- Works like a locknut: it runs up a camera stud against a lamp's neck, and holds the lamp facing any way.
- Datum: top face of the stand's platform, 34 mm diameter.
- Stud: 1/4-20 UNC, tip 11.2 mm above the datum. With the disc run down, 4.5 to 6.5 mm of thread must show above it.
- The platform has a central recess, 16 mm diameter and 1.4 mm deep.
- Thread: a knurled brass insert, 8 mm diameter, 8.7 mm over the knurl and 6.4 mm long, pressed in hot.
- Lamp neck: flat plastic underside, 35 × 16 mm, centred near the stud.
- Turned and tightened by fingers, often; used indoors.
- One per lamp, 100,000 a year.

With the stud's tip at 11.2 mm and at least 4.5 mm of thread to show, the disc's top may lie between 4.7 and 6.7 mm. I make the disc 5 mm thick with 0.2 mm of play below, and 6 mm of stud shows.

The insert is 6.4 mm long, more than the disc. A 14.4 mm boss therefore reaches 1.4 mm down into the platform's recess and supports the insert over its full length. The brass takes the wear of repeated tightening, so the disc itself can be ABS, moulded with a straight pull.

The diameter is 34 mm, flush with the platform, which gives fingers a good lever. The top face has straight grooves, 1 mm wide and 0.3 mm deep, whose ribs bite on the neck. Underneath, six pockets 2.8 mm deep leave a 2.2 mm top, a 2 mm rim and 1.4 mm ribs, so the top does not sink.

The model, in FreeCAD:

```python
"""Lock disc. z = 0 is its underside, 0.2 mm above the platform's top face."""

from math import radians, tan
import FreeCAD as App
import Part
from FreeCAD import Vector

DRAFT, SEAT_DRAFT = 1, 0.5
INSERT_D = 8
DISC_INSERT_L = 6.4
SOCKET_D = 14.4
DISC_D = 34
DISC_H = 5
DISC_BOSS = DISC_INSERT_L - DISC_H


def post(d, z0, z1, draft=DRAFT):
    """A drafted pin or hole, full size at z0 and narrower at z1."""
    h = abs(z1 - z0)
    small = d / 2 - h * tan(radians(draft))
    up = Vector(0, 0, 1 if z1 > z0 else -1)
    return Part.makeCone(d / 2, small, h, Vector(0, 0, z0), up)


def pockets(r0, r1, z0, z1):
    """Six pockets between radial ribs."""
    x = r1 + 1
    y0 = 1.4 / 2
    y1 = y0 + (z1 - z0) * tan(radians(DRAFT))
    profile = Part.makePolygon([
        Vector(-x, -y0, z0),
        Vector(-x, y0, z0),
        Vector(-x, y1, z1),
        Vector(-x, -y1, z1),
        Vector(-x, -y0, z0),
    ])
    rib = Part.Face(profile).extrude(Vector(2 * x, 0, 0))
    plan = post(2 * r1, z0, z1).cut(post(2 * r0, z0, z1, -DRAFT))
    for angle in (0, 60, 120):
        plan = plan.cut(rib.rotated(Vector(0, 0, 0), Vector(0, 0, 1), angle))
    return plan


disc = post(DISC_D, 0, DISC_H)
rim = [e for e in disc.Edges if e.BoundBox.ZMin > DISC_H - 0.1]
disc = disc.makeFillet(0.5, rim)

# ribbed face that grips the neck
top = Vector(0, 0, DISC_H - 0.3)
ring = Part.makeCylinder(DISC_D / 2 - 1.2, 0.3, top).cut(
    Part.makeCylinder(8, 0.3, top)
)
bars = Part.makeCompound([
    Part.makeBox(1, DISC_D, 0.3, top + Vector(x - 0.5, -DISC_D / 2, 0))
    for x in range(-14, 15, 2)
])
grooves = bars.rotated(Vector(0, 0, 0), Vector(0, 0, 1), -30).common(ring)

result = (
    disc.cut(grooves)
    .cut(pockets(7.5, DISC_D / 2 - 2, 0, 2.8))
    .fuse(post(SOCKET_D, 0, -DISC_BOSS))  # round the 1/4-20 UNC insert
    .cut(post(INSERT_D, -DISC_BOSS, DISC_H, SEAT_DRAFT))
    .removeSplitter()
)
Part.show(result)
```
